Operators in gloves press eight keys and read a display on a bench syringe pump, and this skin covers both on a flat panel 230 mm wide and 73 mm from its front edge to a rising wall. The panel's front edge is rounded to a 3 mm radius, its ends to 2 mm and the wall's foot to 1.5 mm. Measured right from the panel's middle and back from its front edge, 3.5 mm switch plungers stand 0.5 mm above the panel at 24, 41.5 and 59 mm in rows at 55.5 and 37.75 mm, and at 32.75 and 50.25 mm in a row at 20 mm; each needs 1.6 N and moves 0.25 mm. The display shows a field of 76 x 25.2 mm centred at (-48, 38), under a clear 89 x 40 mm pane that lies flush in an 89.6 x 40.6 mm opening, stands on the display and is held down by this skin, which meets reagent and 70% ethanol and is needed 500 times a year.

One unbroken film over all eight keys leaves no gap for reagent. It is polyester, 0.254 mm thick, which bears ethanol; acrylic would craze.

The keys are formed in the warm film as hollow pads 0.5 mm high, so their undersides just meet the plungers without pressing them. Their sides lean 35° from upright, which lets the film leave the tool. Six pads are 12 x 14 mm. The two in the front row are 16 x 13.5 mm, with 1.5 mm between them.

Window and outline are trimmed after forming. The 78.5 x 30 mm window clears the display's field by 1.25 mm at each end and 2.4 mm above and below. Round it the film overlaps the pane by at least 5 mm, which gives room to stick the pane on and covers the gap at its edge. The outline, 226 x 68 mm with 6 mm corners, stays 2 mm inside the panel's ends. At the front it starts 3.5 mm from the panel's edge, which keeps it 0.5 mm clear of the rounding, which takes 3 mm. With 1 mm more at the front, its last 0.5 mm would hang over a drop of up to 0.04 mm and reagent could creep under it.

CAD program (CadQuery, mm):

```python
"""Key film. The origin is in the plane of the panel's face, midway between its ends and 80 mm behind its front edge, which is 7 mm behind the wall's foot; y points back and z up."""

import math
import cadquery as cq

FILM, FILM_Y, FILM_T, FILM_R = (226, 68), -42.5, 0.254, 6  # 10 mil overlay; its adhesive is left off 2 round each key, so that the rims give
WINDOW, WINDOW_AT = (78.5, 30), (-48, -42)
KEY_X, KEY_Y, KEY_PITCH = 41.5, -42.25, (17.5, 17.75)
KEYS = [(KEY_X + i * KEY_PITCH[0], KEY_Y + j * KEY_PITCH[1]) for i, j in ((-1, 1), (0, 1), (1, 1), (-1, 0), (0, 0), (1, 0), (-0.5, -1), (0.5, -1))]
KEY_SIZES = [(12, 14)] * 6 + [(16, 13.5)] * 2
KEY_RISE, KEY_SLOPE = 0.5, 35


def key_pads(low):
    """The eight embossed keys: their outside from the film's top, their inside from its underside."""
    less = 2 * (FILM_T - low) * math.tan(math.radians(45 - KEY_SLOPE / 2))
    pads = cq.Sketch()
    for at, (wide, deep) in zip(KEYS, KEY_SIZES):
        pads = pads.push([at]).rect(wide - less, deep - less).reset()
    pads = pads.vertices().fillet(1.2 - less / 2).reset()
    return cq.Workplane("XY").workplane(offset=low).placeSketch(pads).extrude(KEY_RISE, taper=KEY_SLOPE)


def film_outline():
    outline = cq.Workplane("XY").center(0, FILM_Y).rect(*FILM).extrude(FILM_T).edges("|Z").fillet(FILM_R)
    window = cq.Workplane("XY").center(*WINDOW_AT).rect(*WINDOW).extrude(FILM_T).edges("|Z").fillet(0.5)
    return outline.cut(window)


outline, outside, inside = film_outline(), key_pads(FILM_T), key_pads(0)
film = outline.union(outside).cut(inside)

result = film
```
